- Joins one landing leg to the flat belly of a spray drone.
- Datum: the point where the leg's axis meets the belly. The axis leans 46° from vertical.
- The leg is an 18 mm tube. It ends 24 mm down the axis and has a level 4.5 mm cross hole at 35 mm.
- Two M5 screws come down through the frame and stand 8 mm out of the belly, one at the datum and one 10 mm from it, toward the lean.
- In a hard landing the ground pushes up with 204 N, 173 mm to the side of the datum.
- Wet, muddy, chemical surroundings.
- 2,000 a year.

A round bar cut off at 46° gives both the tube's socket and a flat seat against the belly, so the part is turned from 24 mm aluminium bar and its slanted face is then milled.

The slant stretches the seat to an oval of 34.5 x 24 mm. That size counts, because the landing load tips the socket with 204 N x 0.173 m = 35 N m. The screws lie on the oval's long axis, 12 mm from its nearer edge, so they share about 3 kN, or 1.5 kN each. M5 screws hold that with 8 mm of thread; the holes are 9.5 mm deep so that the tips don't bottom.

The bore is 18.3 mm, an easy push fit for the tube, and runs from a solid floor at 24 mm to the mouth at 46 mm. This gives the leg 22 mm of support and leaves a 2.85 mm wall. A cross hole at 35 mm, the middle of that length, takes an M4 bolt.

The model, in FreeCAD:

```python
"""Leg socket. z runs down the leg from the belly, which its slanted face lies against."""

import math
import FreeCAD as App
import Part
from FreeCAD import Vector

ARM_Z = 312  # height of the arm axes, the middle of the frame
FRAME_GAP = 38
PLATE_T = 2
DECK_Z = ARM_Z - FRAME_GAP / 2
BELLY_Z = DECK_Z - PLATE_T
CLEAR = {2.5: 2.9, 3: 3.4, 4: 4.5, 5: 5.5, 6: 6.6}  # clearance holes, ISO 273 medium
SKID_X = 254
LEG_RAKE = 36
LEG_X = 90
FOAM_D = 32
SOCKET_D, SOCKET_L, SOCKET_FLOOR, SOCKET_BOLT, SOCKET_SCREWS = 24, 46, 24, 35, (0, 10)
SOCKET_BORE = 18.3


def cos(a):
    return math.cos(math.radians(a))


def tan(a):
    return math.tan(math.radians(a))


SKID_Z = FOAM_D / 2
SKID_SPLAY = math.degrees(math.atan2(SKID_X - LEG_X, BELLY_Z - SKID_Z))
LEG_LEAN = math.degrees(math.acos(cos(SKID_SPLAY) * cos(LEG_RAKE)))  # from vertical
SOCKET_BACK = math.ceil(SOCKET_D / 2 * tan(LEG_LEAN))
SOCKET = [(0, -SOCKET_BACK), (SOCKET_D / 2, -SOCKET_BACK), (SOCKET_D / 2, SOCKET_L, 0.8), (SOCKET_BORE / 2, SOCKET_L, 0.6), (SOCKET_BORE / 2, SOCKET_FLOOR), (0, SOCKET_FLOOR)]


def chamfered(points):
    """The corners of an outline; one with a third figure is broken by that much."""
    out = []
    for before, (x, y, *c), after in zip([points[-1], *points], points, [*points[1:], points[0]]):
        for px, py, *_ in (before, after) if c else ():
            step = c[0] / math.hypot(px - x, py - y)
            out.append((x + (px - x) * step, y + (py - y) * step))
        out += [] if c else [(x, y)]
    return out


def half_section(points):
    corners = [Vector(x, 0, z) for x, z in chamfered(points)]
    return Part.Face(Part.makePolygon([*corners, corners[0]]))


SOCKET_SEAT = App.Placement(Vector(0, 0, 0), App.Rotation(Vector(0, 1, 0), 180 - LEG_LEAN))  # from the leg's frame at the belly to the socket's own
SOCKET_THREAD = 9.5

seat = SOCKET_SEAT.inverse().toMatrix()
socket = half_section(SOCKET).revolve(Vector(0, 0, 0), Vector(0, 0, 1), 360)
belly = Part.makeBox(2 * SOCKET_L, 2 * SOCKET_L, SOCKET_L, Vector(-SOCKET_L, -SOCKET_L, 0))
socket = socket.cut(belly.transformed(seat))
for x in SOCKET_SCREWS:
    screw = Part.makeCylinder(2.5, SOCKET_THREAD, Vector(x, 0, 0), Vector(0, 0, -1))  # M5
    socket = socket.cut(screw.transformed(seat))
bolt = Part.makeCylinder(CLEAR[4] / 2, 2 * SOCKET_D, Vector(0, -SOCKET_D, SOCKET_BOLT), Vector(0, 1, 0))
socket = socket.cut(bolt)

result = socket
Part.show(result)
```
